Cover the ring of screws at each small coupling of our robot arm. The screws sit in a neck 79.6 mm across and 15 wide, beside a shoulder 84 to 86 across. Their heads lie 0.35 below the neck's surface.

The cover keeps coolant mist and chips out of the screw heads and hides the seam. Service staff must be able to move it aside by hand and use it again. While the screws go in, it waits on a neighbouring part up to 92 across. It carries no load and does not rub on anything that turns.

There are five such couplings on an arm: 750 covers a year.

The cover has to stretch, grip and come off again without tools, so I make it a plain elastic hoop. Silicone tube is extruded and cut to 15 mm, the neck's width. That needs a simple die and no mould, and any colour can be mixed in.

As made, the hoop is 78 mm inside and 84 outside. On the 79.6 neck it is stretched by 2%, so it lies closed round the screws and holds by its own tension. That stretch is only 1.6 mm, and an extruded tube this wide can come out 2 mm over in bore, which would hang loose. So the order must give the bore as 75 to 78 mm. Waiting on a 92 mm neighbour stretches the band by 18%, or 23% at the smallest bore, which silicone recovers from.

The wall is 3 mm. Once stretched, the band stands about 0.8 mm proud of an 84 mm shoulder, which gives fingers an edge to roll it from. Beside an 86 mm shoulder it lies about 0.2 mm below and gives no such edge; how easily a thumb starts it there has to be tried. The heads are sunk, so the inside can stay smooth. How well it keeps out spray has to be tested.

The model, in CadQuery:

```python
"""Band 17."""

import math
import cadquery as cq


def band_wall(outside):
    """In steps of 0.5."""
    return max(3, math.ceil(outside / 20) / 2)


outside = 84
width = 15

hoop = (
    cq.Workplane("XY")
    .circle(outside / 2)
    .circle(outside / 2 - band_wall(outside))
    .extrude(width)
)

result = hoop
```
